Between the end plate of a battery pack and its cells there must be something that insulates and takes up length.

- The plate is brass: a 96 mm circle trimmed to 92 mm across, up and sideways, and to 95 mm on the diagonals. The cells' welded strips face it, 3.15 mm away when the pack is bolted up.
- Twelve cells press on it; their lengths vary by tenths.
- Passing through, from the plate's centre: a nut body of 10.2 mm in the middle; two 8 mm rods and two 7 mm studs, alternating on the diagonals at a 41 mm radius; leads of up to 3.6 mm, which pass the plate in bushes of 6.6 mm bore, at any of four places straight up, down and sideways on a 23 mm radius.
- Up to 25.2 V, warm cells, constant pressure for years.
- 20 a year.

The pad has to be a spring and an insulator at once. Closed-cell silicone sponge of medium firmness keeps its spring when warm and under lasting pressure, where common foams would settle. Solid silicone must not be used: it hardly gives up any volume, and between plate and cells it has almost nowhere to go. The pad has about 6600 mm² of face and, round its rim and its nine holes, 2100 mm² of free edge. The shape factor is 6600 / 2100 = 3.1, so rubber of 2 MPa acts like 2 × (1 + 2 × 3.1²) = 40 MPa. To squeeze it by only a tenth would take some 27 kN, and the studs' two M4 screws hold about 4 kN each. At 20 a year it is laser-cut, with no die to buy.

The sheet is 4 mm thick for a gap of 3.15 mm, so bolting up squeezes it by 0.85 mm, about a fifth. Cells that differ by a few tenths all stay pressed, and none can rattle against its welds.

The outline follows the plate's, so no brass is left bare toward the strips. The holes are only as large as they must be, for the same reason: 10.7 mm for the nut, 7.5 mm for the studs and 6.6 mm for the leads. The rods get 10.4 mm, because the pad slides along them with the pack and must not rub.

CAD program (build123d, mm):

```python
"""Cell pad."""

import math
from build123d import *

PACK_R, PACK_HALF, PACK_CORNER_R = 48, 46, 41
PAD_T = 4
STUD_D = 7
WIRE_HOLE_R = 23
WIRE_HOLE_D = 8
LEAD_BUSH_BORE = 6.6


def polar(r, angle):
    return r * math.cos(math.radians(angle)), r * math.sin(math.radians(angle))


def circle_of(r, count, start=0):
    return [polar(r, start + 360 * k / count) for k in range(count)]


GUIDES, STUDS = circle_of(PACK_CORNER_R, 2, 135), circle_of(PACK_CORNER_R, 2, 45)


def pack_section(centre, guide, stud, wire=WIRE_HOLE_D):
    """The plate's outline, with holes of these diameters."""
    with BuildSketch(Plane.YZ) as section:
        Circle(PACK_R)
        Rectangle(2 * PACK_HALF, 2 * PACK_HALF, mode=Mode.INTERSECT)
        Rectangle(2 * PACK_R - 1, 2 * PACK_R - 1, rotation=45, mode=Mode.INTERSECT)
        for points, d in (([(0, 0)], centre), (GUIDES, guide), (STUDS, stud), (circle_of(WIRE_HOLE_R, 4), wire)):
            with Locations(*points):
                Circle(d / 2, mode=Mode.SUBTRACT)
    return section.sketch


thickness = PAD_T

with BuildPart() as sheet:
    extrude(pack_section(10.7, 10.4, STUD_D + 0.5, LEAD_BUSH_BORE), thickness)

result = sheet.part
```
